A robot's lifting shaft runs through two rotary nuts, one above the other. The lower one sits in the arm casting; this bracket holds the upper one. Datum: shaft axis x = y = 0, casting's rim z = 0, y toward the elbow; mm.

- Rim: M4 threads at (±32, −30) and (±44, 25). Hollow dowels of 6 diameter stand 4 proud round the last two.
- Nut: body 56 diameter, flange 72 x 6 below its seat, seat at z 11.5, six M4 screws on a 64 circle, entered from below.
- A belt pulley turns under the nut, below z 0.
- A sloping cover limits the height to z 25 at y −41.
- Axial load up to 400 N either way, plus belt pull.
- The two nuts must be in line, or the shaft binds.
- 1,000 a year.

Alignment decides the process. I mill the bracket from 6061-T6 plate, with its feet, dowel hole and slot, the nut's face and its bore in one set-up.

It is 23.5 mm high, which stays under the sloping cover. A 75 mm recess from below clears the nut's flange. Above it, 12 mm of metal carries the 56 mm bore and the six M4 threads, which go right through.

The outline follows the screws: narrow at the nose and 101.5 mm at its widest, near the rear pair. The recess leaves 3.5 mm of wall at the front, which carries little, since the load goes down beside the four screws. Their heads sink 6.5 mm.

One hollow dowel fits a reamed hole. The other fits a slot that points at it, so the bracket returns to the same place after service.

CAD program (build123d, mm):

```python
"""Nut bracket. Here the shaft axis lies at x = 0, y = -275, and the casting's rim at z = 337.5."""

import math
from dataclasses import dataclass
from build123d import *

def mirrored(points):
    """The points and their images across x = 0."""
    return [(side * x, y) for x, y in points for side in (1, -1)]


def ring_of(radius, count, start=0.0, y=0.0):
    turns = [math.radians(start + 360 * k / count) for k in range(count)]
    return [(radius * math.cos(t), y + radius * math.sin(t)) for t in turns]


def shifted(points, x, y):
    return [(u + x, v + y) for u, v in points]


ARM2 = 275
ARM2_RIM = 337.5
PITCH = {3: 0.5, 4: 0.7, 5: 0.8, 6: 1.0}
CLEAR = {3: 3.4, 4: 4.5, 5: 5.5, 6: 6.6, 8: 9}
LEAD_IN = 0.5
DOWEL_D = 5
DOWEL_TRAVEL = 1
NUT_BODY = 56
NUT_CIRCLE = 64
SCREW_SEAT = 349
NUT_BRACKET = [(37, -309.5, 6), (52, -243, 8), (30, -233, 10)]
NUT_BRACKET_TOP, NUT_BRACKET_FRONT, NUT_RECESS = 361, -316, 75
BUSH = (6, 4.3, 8)  # a hollow dowel round an M4 screw


@dataclass(frozen=True)
class Holes:
    """Like holes in a face that looks along `up` and lies at `face`; places are the other two coordinates, in their order."""
    at: list
    up: str
    face: float
    d: float
    depth: float
    tap: bool = False
    ream: bool = False
    through: bool = False
    sink: tuple = (0, 0)  # a counterbore's diameter and depth

    @property
    def drill(self):
        return self.d - PITCH[self.d] if self.tap else self.d

    @property
    def drilled(self):
        return self.depth + (3 * PITCH[self.d] if self.tap and not self.through else 1 if self.ream and not self.through else 0)

    def places(self, sunk=0.0):
        """Each hole's mouth, `sunk` below the face, with z pointing out of it."""
        way = 1 if self.up[0] == "+" else -1
        level = self.face - way * sunk
        if self.up[1] == "Z":
            return [Pos(u, v, level) * Rot(X=90 - 90 * way) for u, v in self.at]
        if self.up[1] == "X":
            return [Pos(level, u, v) * Rot(Y=90 * way) for u, v in self.at]
        return [Pos(u, level, v) * Rot(X=-90 * way) for u, v in self.at]

    def seats(self):
        return self.places(self.sink[1])


def tapped(at, up, face, m, depth, through=False):
    return Holes(at, up, face, m, depth, tap=True, through=through)


def passing(at, up, face, m, depth, sunk=0):
    return Holes(at, up, face, CLEAR[m], depth, through=True, sink=({3: 6, 4: 7.5, 5: 9.5, 6: 11}[m], sunk) if sunk else (0, 0))


def reamed(at, up, face, d, depth, through=False):
    return Holes(at, up, face, d, depth, ream=True, through=through)


NUT_SCREWS = ring_of(NUT_CIRCLE / 2, 6)
NUT_POSTS = passing(mirrored([(32, -305), (44, -250)]), "+Z", NUT_BRACKET_TOP, 4, NUT_BRACKET_TOP - ARM2_RIM, 6.5)
NUT_BUSHES = NUT_POSTS.at[2:]  # hollow dowels keep the two nuts in line
NUT_BRACKET_HOLES = dict(posts=NUT_POSTS, bush=reamed(NUT_BUSHES[:1], "-Z", ARM2_RIM, BUSH[0], BUSH[2] / 2),
                         nut=tapped(shifted(NUT_SCREWS, 0, -ARM2), "-Z", SCREW_SEAT, 4, NUT_BRACKET_TOP - SCREW_SEAT, through=True))


def figure(*parts):
    """A face through corners (x, y), or (x, y, radius) if rounded; a list of three points is an arc, a longer one a spline."""
    edges, runs = [], [[Vector(*p[:2]) for p in (part if isinstance(part, list) else [part])] for part in parts]
    for run, following in zip(runs, runs[1:] + runs[:1]):
        if len(run) > 1:
            edges.append(Edge.make_three_point_arc(*run) if len(run) == 3 else Edge.make_spline(run))
        if (run[-1] - following[0]).length > 1e-6:
            edges.append(Edge.make_line(run[-1], following[0]))
    face = Face(Wire(edges))
    for x, y, radius in (p for p in parts if isinstance(p, tuple) and len(p) == 3):
        face = face.fillet_2d(radius, [face.vertices().sort_by_distance((x, y, 0))[0]])
    return face if face.normal_at().Z > 0 else -face


def slab(face, z0, z1, mode=Mode.ADD):
    """Extrudes a face of the plan from z0 to z1."""
    return extrude(Pos(Z=z0) * face, z1 - z0, dir=(0, 0, 1), mode=mode)


def turned(face, x=0, y=0, mode=Mode.ADD):
    """Revolves a half section (radius, z) about the upright at x, y."""
    return revolve(Pos(x, y) * (Plane.XZ * face), Axis((x, y, 0), (0, 0, 1)), mode=mode)


def symmetric(*right):
    """A face from the corners of its right half."""
    return figure(*right, *[(-p[0], *p[1:]) for p in right[::-1] if p[0]])


def section(*corners):
    """A half section of a turned piece from (diameter, z) corners; a third number chamfers that corner."""
    points, out = [Vector(p[0] / 2, p[1]) for p in corners], []
    for k, (p, corner) in enumerate(zip(points, corners)):
        ends = (points[k - 1], points[(k + 1) % len(points)]) if len(corner) > 2 else ()
        out += [p + (q - p).normalized() * corner[2] for q in ends] or [p]
    return figure(*[(p.X, p.Y) for p in out])


def tube(outside, bore, z0, z1, x=0, y=0, mode=Mode.ADD):
    return turned(section((bore, z0), (outside, z0), (outside, z1), (bore, z1)), x, y, mode)


def slot(x, y, d, travel):
    """A slot along y."""
    r, t = d / 2, travel / 2
    return figure([(x + r, y + t), (x, y + t + r), (x - r, y + t)], [(x - r, y - t), (x, y - t - r), (x + r, y - t)])


def dowel_slot(pair, d=DOWEL_D):
    """The slot for the second dowel of a pair that lies along x."""
    return Pos(*pair[1]) * Rot(Z=90) * slot(0, 0, d, DOWEL_TRAVEL)


def drill(*groups):
    """Cuts holes; a blind one ends in the drill's point."""
    for h in groups:
        (head, sunk), end = h.sink, -h.drilled - h.through
        corners = [(0, 0), (head, 0), (head, -sunk), (h.d, -sunk)] if sunk else [(0, 0), (h.d, 0)]
        if sunk >= h.depth:
            corners = [*corners[:3], (0, -sunk)]
        elif h.through:
            corners += [(h.d, end), (0, end)]
        else:
            corners += [(h.d, -h.depth), (h.drill, -h.depth)] * h.tap + [(h.drill, end), (0, end - h.drill * 0.3)]
        tool = Solid.revolve(Plane.XZ * section(*corners), 360, Axis.Z)
        add([place * tool for place in h.places()], mode=Mode.SUBTRACT)


def seat(d, mouth, floor, x=0, y=0):
    """A bored seat with a lead-in at its mouth."""
    way = math.copysign(LEAD_IN, floor - mouth)
    turned(section((0, mouth), (d + 2 * LEAD_IN, mouth), (d, mouth + way), (d, floor), (0, floor)), x, y, Mode.SUBTRACT)


def nut_bracket_plan():
    return symmetric((18, NUT_BRACKET_FRONT, 10), *NUT_BRACKET)


with BuildPart() as bracket:
    slab(nut_bracket_plan(), ARM2_RIM, NUT_BRACKET_TOP)
    tube(NUT_RECESS, 0, ARM2_RIM, SCREW_SEAT, y=-ARM2, mode=Mode.SUBTRACT)
    seat(NUT_BODY, SCREW_SEAT, NUT_BRACKET_TOP, y=-ARM2)
    drill(*NUT_BRACKET_HOLES.values())
    slab(dowel_slot(NUT_BUSHES, BUSH[0]), ARM2_RIM, ARM2_RIM + BUSH[2] / 2, Mode.SUBTRACT)

result = bracket.part
```
